Four posts carry a power board inside a drone's body. Each stands on a floor plate 3 mm thick and holds the board's corner above it; both have 3.2 mm holes for M3 screws.

Measured from the top of the floor plate, the deck's underside is at 44 mm. The board is 1.6 mm thick, and its battery sockets stand 18 mm above it. Their mouths must end within 1 mm of the deck, without touching, so that plugs can be gripped from outside. Plugs are pushed in and pulled out by hand: allow 50 N on one post in either direction. Vibration is constant in flight. We build 800 posts a year.

The height follows from the stack: 44 − 18 − 1.6 leaves 24.4 mm, so a 24 mm post puts the sockets' mouths 0.4 mm under the deck.

I take 6.35 mm round bar in 6061-T6, cut to length and tapped from each end. Over the M3 thread about 25 mm² of metal is left, so 50 N is only 2 MPa. The diameter is there to give the board and plate a shoulder to sit on.

Each end has 7.5 mm of thread in a 9 mm hole. An M3 × 8 screw then bites 5 mm through the floor plate and 6.4 mm through the board, without bottoming. Both screws go in with medium threadlocker, as vibration would otherwise work them loose. Between the two drill points about 4.5 mm stays solid. Both ends are alike, so the post can't go in upside down, and a 0.3 mm chamfer takes off the burr.

The model, in CadQuery:

```python
"""Board post."""

from math import radians, tan
import cadquery as cq

M3 = 3
M3_CORE = 2.5
TAP_DEPTH, CORE_DEPTH = 7.5, 9
DRILL_POINT = 118
STANDOFF_D = 6.35
POST_H = 24
EDGE = 0.3


def tapped_hole(thread=TAP_DEPTH, drilled=CORE_DEPTH):
    """A blind M3 hole with its drill point, down from z = 0."""
    point = M3_CORE / 2 / tan(radians(DRILL_POINT / 2))
    return (
        cq.Workplane("XZ")
        .polyline([
            (0, 0),
            (0, -drilled - point),
            (M3_CORE / 2, -drilled),
            (M3_CORE / 2, -thread),
            (M3 / 2, -thread),
            (M3 / 2, 0),
        ])
        .close()
        .revolve(360, (0, 0, 0), (0, 1, 0))
    )


length = POST_H

rod = (
    cq.Workplane("XY")
    .circle(STANDOFF_D / 2)
    .extrude(length)
    .edges("%CIRCLE")
    .chamfer(EDGE)
    .cut(tapped_hole().translate((0, 0, length)))
    .cut(tapped_hole().rotate((0, 0, 0), (1, 0, 0), 180))
)

result = rod
```
